To strip used tips from a pipettor, two rods carry the downward push of a piston plate through the pump block to a stripper plate under it. Heights count from the block's underside: a 5 mm reamed guide runs from 0 to 10 mm, an 8.2 mm bore from there to 44 mm, and an 8.5 mm hole in a cover plate on to 47 mm. The piston plate rests at 57 mm and comes down 9 mm, of which the stripper must follow 8 mm. A return spring, 7.2 mm outside with 0.7 mm wire, stands on the guide's upper end and needs 24 mm at rest. The stripper plate is held from below by an M3 screw that enters 5 mm. Each rod normally carries about 50 N, or 225 N if the drive stalls; 400 rods are needed yearly.

The rod has to slide in the guide, seat the spring and meet the piston plate at the right moment. A stepped pin turned from 303 stainless does all three, and this grade cuts freely.

The stem is 4.95 mm, for 0.05 mm of play in the 5 mm guide, and fits inside the spring's 5.8 mm bore. It is 34 mm long, so its shoulder stands 24 mm above the guide and the spring gets its length. Above it the rod is 7.8 mm thick, which covers the spring's end and clears the 8.2 mm bore.

At 56 mm overall the rod ends 1 mm below the resting piston plate. Normal dispensing therefore never touches it, and 9 mm of overtravel gives 8 mm of stripping.

The weakest section is the stem's chamfered end round its M3 thread, about 7.8 mm². In a stall, 225 N there is 29 MPa.

The part in CadQuery (millimetres):

```python
"""Push rod."""

import math
import cadquery as cq

PITCH = {3: 0.5, 4: 0.7, 5: 0.8, 6: 1, 8: 1}
DRILL_POINT = 140
PUMP_Z = 128
PUMP_H = 44
SEAL_PLATE_T = 3
EJECT = 8
EJECT_GAP = 1
PISTON_PLATE_Z = PUMP_Z + PUMP_H + SEAL_PLATE_T + 1 + EJECT + EJECT_GAP
ROD_D = 8
ROD_STEM_D = 5
ROD_STEM_L = 34
ROD_PLAY = 0.05
ROD_L = PISTON_PLATE_Z - EJECT_GAP - PUMP_Z


def turned(points):
    """A half section (radius, z), revolved about z."""
    return cq.Workplane("XZ").polyline(points).close().revolve(360, (0, 0, 0), (0, 1, 0))


def tapped(m, depth):
    """All that the tools take out of one blind tapped hole, up from the origin."""
    drill = round(m - PITCH[m], 1) / 2
    drill_depth = depth + 3 * PITCH[m]
    point = drill / math.tan(math.radians(DRILL_POINT / 2))
    return turned([(0, 0), (m / 2, 0), (m / 2, depth), (drill, depth), (drill, drill_depth), (0, drill_depth + point)])


stem, r = (ROD_STEM_D - ROD_PLAY) / 2, ROD_D / 2 - 0.1
rod = turned([(0, 0), (stem - 0.3, 0), (stem, 0.3), (stem, ROD_STEM_L), (r, ROD_STEM_L), (r, ROD_L - 0.5), (r - 0.5, ROD_L), (0, ROD_L)])

result = rod.cut(tapped(3, 6))
```
